- Throws the light of two upright UV-C lamps out through two slits in a robot's side.
- Datum: the tower's axis, x outward and y fore and aft; heights from the floor.
- Lamps: 30 mm in diameter, at x = 130, y = ±46, from 533 to 1,326 mm. Each faces 30° outward from straight ahead or astern.
- One spring clip holds each lamp at 1,318 mm. It needs a seat 22 mm behind the lamp's axis, square to that direction, with an M3 thread.
- A rail between the slits, further out than the lamps, has a face 18 mm wide at x = 146 that looks inward, with M3 threads at 570, 810, 1,050 and 1,290 mm.
- Slits: from x = 118 to 155 seen from the front, and 562 to 1,317 mm high. No light should pass behind the inner edge.
- Room: inward to x = 95; from 535 to 1,364 mm high. In the middle, at y = 0, it ends at 1,337 mm: a sensor 10 mm thick runs from the rail inward to x = 135.5 there.
- 300 a year.

Two lamps, back to back, need a mirror behind each and a firm seat for each clip. One folded sheet gives both. I use bright 1050-H14, since nearly pure aluminium reflects UV-C well. It is 1 mm thick, cut by laser with its film on, and bent four times.

- Middle web: about 23 mm wide, flat on the rail, with four 3.4 mm holes.
- Two slanted faces: they lean by 30°, so each lies 22 mm behind its lamp and square to the clip. A 4.2 mm hole in each takes a pressed M3 nut, because 1 mm of soft sheet holds no thread.
- Two outer wings: about 49 mm long, ending at x = 116, y = ±82. That is just inside the slit's inner edge, so they screen what lies behind it, except for a gap of about 2 mm between their tips and the shell. A little light still slips through there, and falls on the backs of the shell and the window frame, which are painted against UV-C. The brief allows none, so this need is missed. A strip of black silicone sponge, 3 mm thick, must be glued along the back of each wing: it stands 5 mm past the tip, where the shell presses on it and the gap is closed.
- Length: 794 mm, from 540 to 1,334 mm, which overlaps the slits at both ends.
- The bends stiffen the long sheet. The lamps' weight rests on their sockets.

CAD program (CadQuery, mm):

```python
"""Flank reflector."""

import math
import cadquery as cq

FLANK_LAMP_X, FLANK_LAMP_Y, FLANK_TURN, FLANK_CLIP_Z = 130, 46, 30, 1318
CLIP_H = 22
REFLECTOR_T = 1
FLANK_LEG_X, FLANK_TIP, FLANK_LOW, FLANK_HIGH, FLANK_SCREW_Z = 107, (116, 82), 540, 1334, (570, 810, 1050, 1290)
RAIL_X = 146
CLEARANCE = {3: 3.4, 4: 4.5, 5: 5.5, 6: 6.6, 8: 9}
CLINCH = {3: (4.2, 6.3, 1.5), 4: (5.4, 7.9, 2)}  # shank, body, height
UP = cq.Vector(0, 0, 1)


def strip(corners, thickness, radius, low, high):
    """A bent sheet: one face runs through the corners, the stock lies to its left, each bend has that inside radius."""
    face = [cq.Vector(x, y, 0) for x, y in corners]
    lefts = [UP.cross(b - a).normalized() for a, b in zip(face, face[1:])]
    back = [p + (a + b) * (thickness / (1 + a.dot(b))) for p, a, b in zip(face, lefts[:1] + lefts, lefts + lefts[-1:])]
    outline = [(p.x, p.y) for p in face + back[::-1]]
    sheet = cq.Workplane("XY", origin=(0, 0, low)).polyline(outline).close().extrude(high - low)
    for k in range(1, len(face) - 1):
        inside, outside = (back[k], face[k]) if lefts[k - 1].cross(lefts[k]).z > 0 else (face[k], back[k])
        for corner, r in ((inside, radius), (outside, radius + thickness)):
            middle = (corner.x, corner.y, (low + high) / 2)
            sheet = sheet.edges(cq.selectors.NearestToPointSelector(middle)).fillet(r)
    return sheet


turn = math.radians(90 - FLANK_TURN)
seat_x, seat_y = FLANK_LAMP_X - CLIP_H * math.cos(turn), FLANK_LAMP_Y - CLIP_H * math.sin(turn)
slant = math.tan(math.radians(FLANK_TURN))
half = [(x, seat_y - slant * (x - seat_x)) for x in (RAIL_X, FLANK_LEG_X)] + [FLANK_TIP]
reflector = strip([(x, -y) for x, y in half[::-1]] + half, REFLECTOR_T, REFLECTOR_T, FLANK_LOW, FLANK_HIGH)

# screw holes
reflector = reflector.cut(
    cq.Workplane("YZ", origin=(RAIL_X, 0, 0))
    .pushPoints([(0, z) for z in FLANK_SCREW_Z])
    .circle(CLEARANCE[3] / 2)
    .extrude(2 * REFLECTOR_T, both=True)
)

# clip holes
for s in (-1, 1):
    seat = cq.Plane(
        origin=(seat_x, s * seat_y, FLANK_CLIP_Z),
        xDir=(0, 0, 1),
        normal=(math.cos(turn), s * math.sin(turn), 0),
    )
    reflector = reflector.cut(cq.Workplane(seat).circle(CLINCH[3][0] / 2).extrude(2 * REFLECTOR_T, both=True))

result = reflector
```
